- Hollow drive shaft in a robot's forearm. Another shaft, 17 mm thick, turns inside it.
- Positions in mm from the rear end:
  - spur gear, bore 28: 5 to 26, keyed, held by a circlip behind it
  - lip seal on 30: 147 to 154
  - bearing, bore 30: 156 to 165; the shaft may grow here
  - lip seal on 35: 490.5 to 497.5
  - locating bearing, bore 30: 498.5 to 511.5, then a 0.5 shim
  - mitre gear, bore 30: 512 to 531, keyed; its web, 534 to 537.5, is clamped by an M25 × 1 nut 7 mm long
- A 15 × 21 × 3 seal for the inner shaft sits in the rear mouth.
- Torque 19 N m peak, reducer losses included, reversing, at about 1,700 rpm.
- Grease outside both large seals, dry between them.
- 400 a year.

Torque is small, so the seats and the inner shaft set the sizes. A bore of 19 mm clears the inner shaft by 1 mm all round. The long middle stays at 36 mm, the outside of bright tube, so only the ends are turned.

The thinnest place is under the rear keyseat: 14 − 3 − 9.5 = 1.5 mm. Even if the whole shaft were that thin there, 19 N m would give about 20 MPa. Keys of 5 × 5 mm are small for these diameters and are chosen to spare this wall.

The step from 35 to 30 mm is the front bearing's shoulder. At the rear, the 36 mm diameter begins 2 mm past the bearing, so the shaft can grow with heat. In front, the 30 mm seat ends 1 mm before the gear's web, so the nut clamps the gear and not the shaft.

42CrMo4 takes induction hardening. It runs from one seal track to the other and leaves keyseats and thread soft. Tracks and journals are then ground.

The part in CadQuery (millimetres):

```python
"""Outer shaft. Its rear end lies at z = 146, and z runs toward the mitre gear."""

import cadquery as cq

FORE_LENGTH = 1015
LEAD = 0.5
BEARINGS = {6002: (15, 32, 9), 6006: (30, 55, 13), 6804: (20, 32, 7), 6805: (25, 37, 7), 6814: (70, 90, 10), 6817: (85, 110, 13), 6906: (30, 47, 9)}
CIRCLIPS = {"shaft 25": (23.9, 29.9, 1.2, 32.7), "shaft 28": (26.6, 33, 1.5, 36), "bore 32": (27, 33.7, 1.2, 22.9), "bore 55": (48, 58, 2, 44.4)}  # DIN 471 and 472: inside, outside, thickness, reach of the lugs
SEALS = {15: (15, 21, 3), 20: (20, 32, 7), 30: (30, 47, 7), 35: (35, 47, 7), 70: (70, 85, 8)}
SHIM = 0.5
J5_HUB = (40, 21)
J5_GEAR_AT = 151
BELT_SPAN = 267
MITRE_BACK = 48
DRIVER_BACK = 90
DRIVER_WEB = 3.5
NUT_LENGTH = 7
NUT_THREAD = 25
NUT_PITCH = 1
INNER_BEARING_Y = MITRE_BACK + SHIM
OUTER_D = 36
OUTER_BORE = 19
OUTER_TRACK = 35
OUTER_JOURNAL = 30
OUTER_SEAT = 28
REAR_BEARING_AT = 302
KEY = 5
KEY_LENGTH = 18
KEY_SUNK = 3
KEY_IN = 10.5
ROOT = FORE_LENGTH - BELT_SPAN  # where the mitre gears' axes cross, along the forearm


def band(inner, outer, low, high):
    """A ring, by its diameters."""
    return cq.Workplane("XY", origin=(0, 0, low)).circle(outer / 2).circle(inner / 2).extrude(high - low)


def keyseat(d, z):
    """The room of a keyseat on the +X side, open outward."""
    return cq.Workplane("YZ", origin=(d / 2 - KEY_SUNK, 0, z)).slot2D(KEY_LENGTH, KEY, 90).extrude(KEY)


FRONT_BEARING_AT = ROOT - DRIVER_BACK - SHIM - BEARINGS[6006][2]
REAR_SHOULDER = REAR_BEARING_AT + BEARINGS[6906][2]
FRONT_SEAL_AT = FRONT_BEARING_AT - SEALS[35][2] - 1
NUT_FRONT = INNER_BEARING_Y + BEARINGS[6002][2]
NUT_BACK = NUT_FRONT + NUT_LENGTH
OUTER_START, TRACK_START, OUTER_NECK, OUTER_END = J5_GEAR_AT - 5, FRONT_SEAL_AT - 5, ROOT - NUT_BACK - DRIVER_WEB - 1, ROOT - NUT_FRONT - 1

SEAT_END = J5_GEAR_AT + J5_HUB[1]
JOURNAL_END = REAR_SHOULDER + 2
JOURNAL_LEAD = 0.2
SEAL_D = SEALS[15][1]
SEAL_END = OUTER_START + SEALS[15][2] + 0.5

# (radius, height), with a lead-in on each edge that stands out
OUTSIDE = [
    (OUTER_SEAT / 2 - LEAD, OUTER_START),
    (OUTER_SEAT / 2, OUTER_START + LEAD),
    (OUTER_SEAT / 2, SEAT_END),
    (OUTER_JOURNAL / 2 - JOURNAL_LEAD, SEAT_END),
    (OUTER_JOURNAL / 2, SEAT_END + JOURNAL_LEAD),
    (OUTER_JOURNAL / 2, JOURNAL_END),
    (OUTER_D / 2 - LEAD, JOURNAL_END),
    (OUTER_D / 2, JOURNAL_END + LEAD),
    (OUTER_D / 2, TRACK_START),
    (OUTER_TRACK / 2, TRACK_START),
    (OUTER_TRACK / 2, FRONT_BEARING_AT - LEAD),
    (OUTER_TRACK / 2 - LEAD, FRONT_BEARING_AT),
    (OUTER_JOURNAL / 2, FRONT_BEARING_AT),
    (OUTER_JOURNAL / 2, OUTER_NECK - LEAD),
    (OUTER_JOURNAL / 2 - LEAD, OUTER_NECK),
    (NUT_THREAD / 2, OUTER_NECK),
    (NUT_THREAD / 2, OUTER_END - LEAD),
    (NUT_THREAD / 2 - LEAD, OUTER_END),
]
INSIDE = [
    (SEAL_D / 2 + LEAD, OUTER_START),
    (SEAL_D / 2, OUTER_START + LEAD),
    (SEAL_D / 2, SEAL_END),
    (OUTER_BORE / 2 + LEAD, SEAL_END),
    (OUTER_BORE / 2, SEAL_END + LEAD),
    (OUTER_BORE / 2, OUTER_END - LEAD),
    (OUTER_BORE / 2 + LEAD, OUTER_END),
]

OUTER_RELIEF = band(NUT_THREAD - 1.4 * NUT_PITCH, OUTER_JOURNAL, OUTER_NECK, OUTER_NECK + 2 * NUT_PITCH)
OUTER_GROOVE = band(CIRCLIPS["shaft 28"][0], OUTER_D, J5_GEAR_AT - CIRCLIPS["shaft 28"][2] - 0.1, J5_GEAR_AT)

shaft = (
    cq.Workplane("XZ")
    .polyline(OUTSIDE + INSIDE[::-1])
    .close()
    .revolve(360, (0, 0), (0, 1))
    .cut(OUTER_GROOVE)
    .cut(OUTER_RELIEF)
    .cut(keyseat(OUTER_SEAT, J5_GEAR_AT + KEY_IN))
    .cut(keyseat(OUTER_JOURNAL, OUTER_NECK - KEY_IN))
)

result = shaft
```
